Two of these lengthwise members carry a cargo bed and let it tip. Measured from its rear end, which butts against an 80 mm high sill, each runs 1,370 mm to the bed's front. Five 30 mm wide crossmembers lie on top, centred at 259, 533, 807, 1,081 and 1,355 mm; the sill reaches 50 mm below their undersides.

Sleeves of 25 mm diameter pass through crosswise at 270 mm (the tipping pivot) and 1,130 mm (the lock's shaft), both 30 mm below the crossmembers. Cheeks 50 mm apart flank the pivot, and a subframe lies 100 mm below the crossmembers. A height-adjustable rubber rest supports the front at 1,174 mm. At worst, 500 N acts 613 mm behind the pivot. The place is wet and muddy, and 6,000 are needed yearly.

This is a beam with two cross holes, so I take stock S235 box tube, 40 x 60 x 2 mm, sawn square and drilled in a jig.

The 40 mm width leaves 5 mm to each cheek. With a height of 60 mm the sleeves lie on the centreline, where bending stress is lowest, and have 17.5 mm of wall above and below. The underside stays 40 mm above the subframe, which leaves room for the rubber rest.

The tail load gives 500 x 613 = 307 N·m at the pivot. Over a section modulus of about 6,140 mm³ that is 50 MPa, and the hole costs only some 3% of the stiffness there.

The tube is 10 mm deeper than the sill's lower edge. Its rear end therefore stays open at the bottom, and water runs out under the sill. It is painted with the welded bed.

CAD program (CadQuery, mm):

```python
"""Runner.

The origin is the middle of the tube: Z runs along it toward the bed's front, and Y is its height.
PIVOT_Y, HOOK_Y and RUNNER_Y (the tube's middle) count from the sill's rear face, 30 mm behind the tube's rear end.
"""

import cadquery as cq

LENGTH = 1400
THICK = 2
BAR = 30
RUNNER_W = 40
RUNNER_H = 60
RUNNER_Y = (LENGTH + BAR) / 2
PIVOT_Y = 300
SLEEVE_D = 25
HOOK_Y = 1160
RUNNER_HOLES = [(0, y - RUNNER_Y) for y in (PIVOT_Y, HOOK_Y)]


def box_section(w, h, wall, length):
    outer = cq.Workplane("XY").box(w, h, length).edges("|Z").fillet(2 * wall)
    inner = (
        cq.Workplane("XY")
        .box(w - 2 * wall, h - 2 * wall, length)
        .edges("|Z")
        .fillet(wall)
    )
    return outer.cut(inner)


length = LENGTH - BAR

holes = (
    cq.Workplane("YZ")
    .pushPoints(RUNNER_HOLES)
    .circle(SLEEVE_D / 2)
    .extrude(RUNNER_W, both=True)
)

result = box_section(RUNNER_W, RUNNER_H, THICK, length).cut(holes)
```
